At the front of a robot's forearm a hollow shaft comes out and turns the wrist. One piece must close the forearm's end, keep the shaft's bearing in and hold its seal.

Datum: the forearm's end face, 100 mm across.
- A bore of 80 mm goes 22.6 mm deep into it. It holds the outer ring of a bearing 80 mm across and 16 wide, which must be free to slide 0.6 mm each way.
- Six M3 threads on an 89 mm circle, 9 mm deep.
- Shaft seal 50 x 72 x 8, flush at the front.
- The wrist turns 14.5 mm ahead of the face, so nothing may reach that far, screw heads included.
- Grinding dust and splash.
- 300 a year.

Everything about this piece is round and concentric, so it is turned from hollow bar. It carries little load, and 6061-T6 keeps weight off the end of the arm. Black paint finishes it, with the spigot, the face that meets the forearm and the seal's seat masked: a coat of 0.05 mm would add 0.1 mm to the spigot, which has only 0.03 mm of play.

A spigot fits the 80 mm bore with 0.03 mm of play and centres the seal on the shaft. It reaches in 5.4 mm: 22.6 less the bearing's 16 and 1.2 mm of float. Its 66 mm bore lets it meet only the bearing's outer ring.

The visible part is 98 mm across and 13 mm long, which leaves 1.5 mm to the turning wrist. The seal sits in a 72 mm seat, 8 mm deep, against the step down to 66 mm, and a 0.8 mm chamfer leads it in. Six counterbores, 6 mm wide and 3.5 deep, sink the M3 heads below the front face. On the 89 mm circle they keep 1.5 mm of metal outside and over 4 mm toward the seal.

CAD program (OpenSCAD, mm):

```openscad
// Roll ring.

$fn = 96;

eps = 0.5;

CLEAR = 3.4;  // M3
LEAD = 0.8;  // lead-in chamfer of bores
BREAK = 0.5;  // chamfer of the other edges
FIT = 0.03;  // play of a pilot, taken off the shaft
FRONT_BEARING = [50, 80, 16];
SEAL = [50, 72, 8];
RING_R = 49;
RING_L = 13;
RING_SPIGOT = 5.4;
RING_BORE = 66;
RING_CIRCLE = 89;
RING_SCREWS = 6;
SINK_D = 6;
SINK_DEPTH = 3.5;

module ring_body() {
    spigot_r = (FRONT_BEARING[1] - FIT) / 2;
    bore_r = RING_BORE / 2;
    seal_r = SEAL[1] / 2;
    seal_z = RING_L - SEAL[2];

    rotate_extrude($fn = 360)
        polygon([
            // outside
            [spigot_r - BREAK, -RING_SPIGOT],
            [spigot_r, -RING_SPIGOT + BREAK],
            [spigot_r, 0],
            [RING_R, 0],
            [RING_R, RING_L - BREAK],
            [RING_R - BREAK, RING_L],
            // inside
            [seal_r + LEAD, RING_L],
            [seal_r, RING_L - LEAD],
            [seal_r, seal_z],
            [bore_r, seal_z],
            [bore_r, -RING_SPIGOT + BREAK],
            [bore_r + BREAK, -RING_SPIGOT]
        ]);
}

module screw_hole() {
    translate([0, 0, RING_L - SINK_DEPTH])
        cylinder(d = SINK_D, h = SINK_DEPTH + eps);
    translate([0, 0, -eps])
        cylinder(d = CLEAR, h = RING_L + eps);
}

difference() {
    ring_body();
    for (k = [0 : RING_SCREWS - 1])
        rotate([0, 0, 360 * k / RING_SCREWS])
            translate([RING_CIRCLE / 2, 0, 0])
                screw_hole();
}
```
